Staff operate a driverless vehicle at a touch screen and three buttons in its side panel. A surround is wanted that makes one control panel of them. Positions are from the screen's centre, seen from outside, in mm.

- It lies on the outside of the side panel, which is 1.5 thick.
- The screen's face, 148 by 85, comes through from behind and ends 3 outside the panel's inner face. It should finish flush.
- The screen is held by four M3 screws from outside at (±78, ±47).
- Buttons for 22.3 holes at (104, −24), (104, 20) and (−104, 20), with collars of 26 and ring nuts behind the panel. The first is the emergency stop, which is red.
- No further holes in the side panel.
- Room on the panel: 300 by 160.
- It is touched and leaned on daily, indoors.
- Output is 300 a year.

For the screen to finish flush, the surround must fill what the side panel leaves of 3 mm, so it is 1.5 mm thick. DC01 steel sheet of that gauge is laser-cut flat and powder-coated in a dark colour that sets the controls off from the body. Behind the emergency stop that colour alone would be wrong: ISO 13850 asks for yellow behind the red button. So a self-adhesive yellow ring label, 36 mm across with a 23 mm hole, is stuck on under the stop's collar; it shows 5 mm of yellow all round and ends 1 mm inside the surround's edge.

The outline is 246 by 130 mm with corners of 10 mm radius. That leaves 6 mm beside the button collars and 18 mm above and below the screen's screws. The window is 149 by 86 mm, half a millimetre clear of the screen on every side.

It has no fixings of its own. The four screen screws pass through 3.4 mm holes and clamp it, and so do the three buttons with their nuts. Seven points hold it flat against the panel, and the panel needs no further holes.

CAD program (CadQuery, mm):

```python
"""Bezel."""

import cadquery as cq

BUTTON_HOLE = 22.3
BEZEL = (246, 130)
BEZEL_T = 1.5
SCREEN = (149, 86)
PANEL_BUTTONS = [(104, -24), (104, 20), (-104, 20)]  # stop, reset and key switch, seen from outside
SCREEN_HOLES = [(x, y) for x in (-78, 78) for y in (-47, 47)]
CLEAR = {3: 3.4, 4: 4.5, 5: 5.5, 6: 6.6, 8: 9, 10: 11}

screen_opening = cq.Workplane("XY").rect(*SCREEN).extrude(BEZEL_T).edges("|Z").fillet(2)

bezel = (
    cq.Workplane("XY")
    .rect(*BEZEL)
    .extrude(BEZEL_T)
    .edges("|Z")
    .fillet(10)
    .cut(screen_opening)
)
bezel = (
    bezel.cut(cq.Workplane("XY").pushPoints(SCREEN_HOLES).circle(CLEAR[3] / 2).extrude(BEZEL_T))
    # a yellow ring label, 36 across, goes under the stop's collar
    .cut(cq.Workplane("XY").pushPoints(PANEL_BUTTONS).circle(BUTTON_HOLE / 2).extrude(BEZEL_T))
)

result = bezel
```
